Between a linear slide's slider and the customer's print head goes an adapter. Coordinates are from the slider's middle: across, then forward.

Below: two pads with M5 threads at (±15.5, ±25), 10 deep, and two 5 H7 holes at (±16, 0), 6 deep, for locating pins that your part holds. The pads reach ±21 across. A plastic hood, 50 wide, lies 1 mm under their tops.

Above: the head's foot, with M5 screws at (±29, -36) and (±29, -14) and 5 mm pins at (±29, -25). It weighs 15 kg and adds a roll moment of 14.7 N m.

In front: an upright for a cable guide bears on your part's front face, 34 forward. Its three M4 screws are at -30.5, 0 and 30.5 across, 5 mm above the pads, and reach 10 mm in.

Indoors; 5,000 a year.

The adapter is flat, with holes from three sides, so it is milled from 6061-T6 plate and anodised. It measures 76 × 76 × 10 mm.

Ten millimetres puts the M4 threads in the middle of the front edge, with 3 mm above and below. They are 12 mm deep. Along the slider's screws, two 9.5 mm counterbores and a 5 mm pin hole leave 52 mm of plate, and the whole roll moment there makes 14,700 / (52 × 10² / 6) = 17 MPa.

The slider's screws sit in counterbores 5.4 mm deep, so the head's foot lies flat over them. Two holes from below, 4.97 mm and 6.5 mm deep, grip the locating pins by a press fit. One pin is round. The other is a diamond pin with its lands facing forward and back, since two round pins would jam where the spacing of the holes differs by a few hundredths.

The head's threads and pin holes go right through. Their inner edges are 26.5 mm from the middle, 1.5 mm outside the hood, so a screw that is somewhat long passes beside the plastic.

The part in CadQuery (millimetres):

```python
"""Carrier plate."""

import cadquery as cq

SIDES = (-1, 1)
PITCH = {2: 0.4, 2.5: 0.45, 3: 0.5, 4: 0.7, 5: 0.8}  # ISO metric coarse threads
CLEAR = {2: 2.4, 2.5: 2.9, 3: 3.4, 4: 4.5, 5: 5.5}  # their clearance holes
LEAD_IN = 0.3
TIGHT = 0.03  # a reamed hole is so much smaller than the pin that is pressed into it
PAD_TAPS = [(s * 15.5, t * 25) for s in SIDES for t in SIDES]  # M5
PAD_DOWELS = [(s * 16, 0) for s in SIDES]
PAD_DOWEL = (5, 6)
M5_BORE = (9.5, 5.4)
CARRIER_DOWEL = (PAD_DOWEL[0] - TIGHT, 6.5)
ARM_W, ARM_T = 76, 10
CARRIER_Y = (-42, 34)  # from the slider's middle
LOAD_X, LOAD_Y, LOAD_PITCH, LOAD_DOWEL_D = 29, -25, 22, 5  # the load's four M5 and two H7 holes in the carrier plate
ARM_SCREWS_X, ARM_TAP = (-30.5, 0, 30.5), 12  # M4


def tapped(body, face, origin, points, m, depth):
    """Blind threads, with the tap drill's run-out under them."""
    core, run = m - PITCH[m], 2 * PITCH[m]
    body = body.faces(face).workplane(origin=origin).pushPoints(points).hole(m, depth)
    return body.faces(face).workplane(origin=origin).pushPoints(points).hole(core, depth + run)


ARM_TAPS = [(x, ARM_T / 2) for x in ARM_SCREWS_X]
LOAD_TAPS = [(s * LOAD_X, LOAD_Y + t * LOAD_PITCH / 2) for s in SIDES for t in SIDES]
LOAD_DOWELS = [(s * LOAD_X, LOAD_Y) for s in SIDES]

plate = (
    cq.Workplane("XY")
    .box(ARM_W, CARRIER_Y[1] - CARRIER_Y[0], ARM_T, centered=(True, False, False))
    .translate((0, CARRIER_Y[0], 0))
)
plate = (
    plate.faces(">Z")
    .workplane(origin=(0, 0, ARM_T))
    .pushPoints(PAD_TAPS)
    .cboreHole(CLEAR[5], *M5_BORE)
)
plate = (
    plate.faces("<Z")
    .workplane(origin=(0, 0, 0))
    .pushPoints(PAD_DOWELS)
    .cskHole(CARRIER_DOWEL[0], CARRIER_DOWEL[0] + 2 * LEAD_IN, 90, depth=CARRIER_DOWEL[1])
)
plate = tapped(plate, ">Y", (0, CARRIER_Y[1], 0), ARM_TAPS, 4, ARM_TAP)

# Load face: four M5 on 58 x 22 and two 5 H7, all through and clear of the slider cover
plate = plate.faces(">Z").workplane(origin=(0, 0, ARM_T)).pushPoints(LOAD_TAPS).hole(5)
plate = (
    plate.faces(">Z")
    .workplane(origin=(0, 0, ARM_T))
    .pushPoints(LOAD_DOWELS)
    .cskHole(LOAD_DOWEL_D, LOAD_DOWEL_D + 2 * LEAD_IN, 90)
)

result = plate
```
